Mud, rain and jet-washing must be kept out of a greased ball bearing at the crank end of a bicycle pedal, where the platform turns round a fixed, painted steel axle. The part sits on a 15.5 mm land of the axle against an 18 mm shoulder; the platform's 19.8 mm bore begins level with that shoulder, has its full size from 0.45 mm in, and is blocked by a bearing cup from 3.5 mm in. It goes onto the axle first and then slides into the bore shoulder last, and it must not drag noticeably on a pedal that should spin freely; 100,000 are needed a year.

It has to grip the axle and wipe the bore with no other part to hold it, so I make it one compression-moulded ring of nitrile rubber, which stands up to grease.

The hub's hole is 14.7 mm, so it stretches about 5% over the 15.5 mm land and stays put. The hub is 3 mm long, inside the 3.5 available.

A thin web runs from the hub's inner end out to the lip and leans toward the crank. Leaning that way, the lip sheds dirt outward, and it trails as the axle slides into the bore, so it doesn't fold back. The lip is 20.1 mm across as moulded, 0.15 mm a side over the bore, and the hub's stretch adds to that, so the drag is to be tested. It ends in a flat only 0.4 mm wide, to keep drag low and to give the mould halves an edge to part on. It touches the bore from 0.8 mm in, past the lead at the mouth.

The model, in CadQuery:

```python
"""Seal. Drawn free, its foot on z = 0. The hub is stretched over the spindle's land; the lip leans toward the crank, so it sheds dirt and trails on its way into the bore."""

import cadquery as cq

SEAL_BORE = 19.8
LAND_D = 15.5
SEAL_HUB, SEAL_HEIGHT, SEAL_STRETCH, SEAL_WEB, LIP_Z, LIP_TIP, LIP_FIT = 0.8, 3, 0.4, 1.1, 0.8, 0.4, 0.15

hole, lip = LAND_D / 2 - SEAL_STRETCH, SEAL_BORE / 2 + LIP_FIT
hub = LAND_D / 2 + SEAL_HUB

result = (
    cq.Workplane("XZ")
    .polyline([
        (hole, 0),
        (hub - 0.2, 0),
        (hub - 0.1, SEAL_HEIGHT - SEAL_WEB),
        (lip - 0.75, LIP_Z),
        (lip, LIP_Z),
        (lip, LIP_Z + LIP_TIP),
        (hub + 0.2, SEAL_HEIGHT),
        (hole, SEAL_HEIGHT),
    ])
    .close()
    .revolve(360, (0, 0, 0), (0, 1, 0))
)
```
